Each of a quadcopter's four arms carries one motor, and owners must be able to pull a broken one outwards after removing only its outer screw. Distances run from the craft's centre along the arm, in mm.

- Root: neighbouring arms lie at 90°. A central key, 3.15 wide, reaches to 19; its thickness will follow yours. An M3 screw at 21.6 stays in place, slackened. The removable M3 screw is at 35. Plates grip the arm above and below out to 40.
- Motor at 145: foot 27 across, four M3 on a 19 circle at 45° to the arm. A turning screw head, 5.7 across, dips 1 below the foot. The bell above is 33.5 across.
- Three 2.2 mm leads lie side by side on top.

Full throttle lifts with 22 N at the motor. Motor and propeller weigh 65 g. We make 12,000 a year and stock no carbon sheet.

The pull-out rule gives the root its shape: an open fork, 3.2 mm wide, that slides over both the key and the slackened screw. A 0.6 mm lead-in helps it on. The root's end is mitred so that four arms fit together round the centre.

I rout the arm from 6 mm phenolic laminate with the fibres lengthwise. It is 13.5 mm wide at the clamp and tapers to 9.5 mm near the motor, which still carries 6.6 mm of leads. The worst section is the 3.1 mm screw hole: 22 × 110 / (10.4 × 6) = 39 MPa, against about 100.

Stiffness is poorer. At about 8 GPa the motor end rises some 5 mm at full throttle. The same outline in carbon would be much better.

At the motor, an 8 mm hole clears the turning screw head. The tip runs 22 mm past the motor's axis, so it meets an obstacle before the bell does, and a small window lightens it.

The model, in FreeCAD:

```python
"""Arm."""

from math import cos, radians, sin, sqrt, tan
import FreeCAD as App
import Part
from FreeCAD import Vector

ARM_T = 6
MOTOR_R = 145  # true X, 290 mm from motor to motor across
ARM_SCREW_R = 35
STACK = 30.5  # standard flight stack: four M3 on a 30.5 mm square
STACK_R = STACK / sqrt(2)
M3_CLEAR = 3.2
ARM_ROOT_W, ARM_NECK_W, ARM_TAPER = 13.5, 9.5, (45, 128)
ARM_EDGE = [(4, 3.8, 0.5), (7, ARM_ROOT_W / 2, 1), (ARM_TAPER[0], ARM_ROOT_W / 2, 50), (ARM_TAPER[1] + 3, ARM_NECK_W / 2, 6), (136.8, 10.3, 5), (141.5, 10.5, 4),
            (145, 9.3, 3), (148.5, 10.5, 4), (154.5, 10.5, 4), (157.5, 6.7, 3), (167.3, 3.3, 3)]  # mitred root
FORK_W, FORK_LEAD_IN, ARM_HOLE = M3_CLEAR, 0.6, 3.1  # the forked root slides over the key and the stack screw, so that an arm is changed from outside
BUMPER_WINDOW = [(155.5, 4.2, 1.1), (165.5, 0, 1.1)]
SHAFT_WAY_D = 8
MOUNT_PCD = 19  # standard motor foot: four M3 on a 19 mm circle


def outline(corners):
    """A face through corners (x, y, radius)."""
    points, bends = [Vector(x, y, 0) for x, y, r in corners], []
    for k, (corner, at) in enumerate(zip(corners, points)):
        r = corner[2]
        back, on = (points[k - 1] - at).normalize(), (points[(k + 1) % len(points)] - at).normalize()
        half = back.getAngle(on) / 2
        bends.append((at + back * (r / tan(half)), at + (back + on).normalize() * (r / sin(half) - r), at + on * (r / tan(half))))
    edges = []
    for a, b in zip(bends, bends[1:] + bends[:1]):
        edges += [Part.Arc(*a).toShape(), Part.LineSegment(a[-1], b[0]).toShape()]
    return Part.Face(Part.Wire(edges))


def both_edges(half):
    """Corners on the +y side, completed by their mirror images."""
    return half + [(x, -y, r) for x, y, r in reversed(half) if y]


def hole(x, y, radius):
    """A cutter for a hole through the arm."""
    return Part.makeCylinder(radius, ARM_T + 2, Vector(x, y, -1))


# fork slot, its 45 degree lead-in carried on past the root to x = 0
w = FORK_W / 2
flare = ARM_EDGE[0][0] + FORK_LEAD_IN
mouth = Part.makePolygon([Vector(STACK_R, -w, 0), Vector(flare, -w, 0), Vector(0, -w - flare, 0),
                          Vector(0, w + flare, 0), Vector(flare, w, 0), Vector(STACK_R, w, 0)])
end = Part.Arc(Vector(STACK_R, w, 0), Vector(STACK_R + w, 0, 0), Vector(STACK_R, -w, 0)).toShape()
fork = Part.Face(Part.Wire(mouth.Edges + [end]))

up = Vector(0, 0, ARM_T)
arm = outline(both_edges(ARM_EDGE)).extrude(up)
arm = arm.cut(outline(both_edges(BUMPER_WINDOW)).extrude(up))
arm = arm.cut(fork.extrude(up))

arm = arm.cut(hole(ARM_SCREW_R, 0, ARM_HOLE / 2))
arm = arm.cut(hole(MOTOR_R, 0, SHAFT_WAY_D / 2))
for angle in (45, 135, 225, 315):
    a = radians(angle)
    arm = arm.cut(hole(MOTOR_R + MOUNT_PCD / 2 * cos(a), MOUNT_PCD / 2 * sin(a), M3_CLEAR / 2))

result = arm
Part.show(result)
```
